- Seat for the coded magnet of a safety switch, on the inside of a guard. Each machine has one on its lid and one on a door: 80 a year.
- Guard: 2 mm painted steel sheet. Its inner face is the datum.
- Magnet: 36 × 26 × 13 mm, 22 g, lying with one long side against the guard. Two M4 screws, 22 mm apart and 13 mm from the guard, reach 7 mm behind the magnet's seat.
- When the guard is shut, the switch begins 30 mm from the guard's inner face, 4 mm beyond the magnet.
- Behind the magnet's seat the plane of the machine's front plate is 12 mm away. The lid's bend takes up the last 4 mm.
- The magnet must not be removable from outside the guard. It sees only the shock of the guard being shut, in a dry hall.

The lug only has to hold a 22 g magnet in place, so it is a piece of S235 flat bar, sawn 40 mm long, with two M4 threads. At 80 a year that needs no tooling.

One 40 mm edge stands on the guard and is welded at its two 8 mm ends only. A seam along the front would keep the magnet off its seat, and at the back the lid's bend leaves no room for one. No screw passes through the sheet, so nobody can take the magnet off from outside.

- **Thickness 8 mm:** the screws reach 7 mm in and don't stand out at the back. The lug then ends where the lid's bend begins.
- **Depth 20 mm:** this leaves 7 mm from the screws' centres to the free edge, and 10 mm to the switch.
- **Length 40 mm:** the magnet is backed over its full 36 mm, with 2 mm to spare at each end.

CAD program (build123d, mm):

```python
"""Magnet lug."""

from functools import cache
from build123d import *

def grid(us, vs):
    return [(u, v) for u in us for v in vs]


def both(size):
    return -size, size


LID_SWITCH = (36, 26, 13)
LID_SWITCH_HOLES = grid(both(11), [0])
MAGNET_LUG = (40, 20, 8)
ORIGIN = [(0, 0)]
CUT = Mode.SUBTRACT


def block(xs, ys, zs, mode=Mode.ADD):
    with Locations((min(xs), min(ys), min(zs))):
        Box(*(abs(b - a) for a, b in (xs, ys, zs)), align=Align.MIN, mode=mode)


def disc(d, z0, z1, at=ORIGIN, on=Plane.XY, mode=Mode.ADD):
    with Locations(*[on.location * Pos(u, v, (z0 + z1) / 2) for u, v in at]):
        Cylinder(d / 2, abs(z1 - z0), mode=mode)


def bore(d, z0, z1, at=ORIGIN, on=Plane.XY):
    disc(d, z0, z1, at, on, CUT)


@cache
def make_magnet_lug():
    """Its edge at +y stands on the guard's inner face, at y = 13, and is welded there at both ends.

    The origin is on the magnet's seat, midway between the screws.
    """
    with BuildPart() as lug:
        (width, height, t), top = MAGNET_LUG, LID_SWITCH[1] / 2
        block(both(width / 2), (top - height, top), (-t, 0))
        bore(4, -t, 0, LID_SWITCH_HOLES)
    return lug.part


result = make_magnet_lug()
```
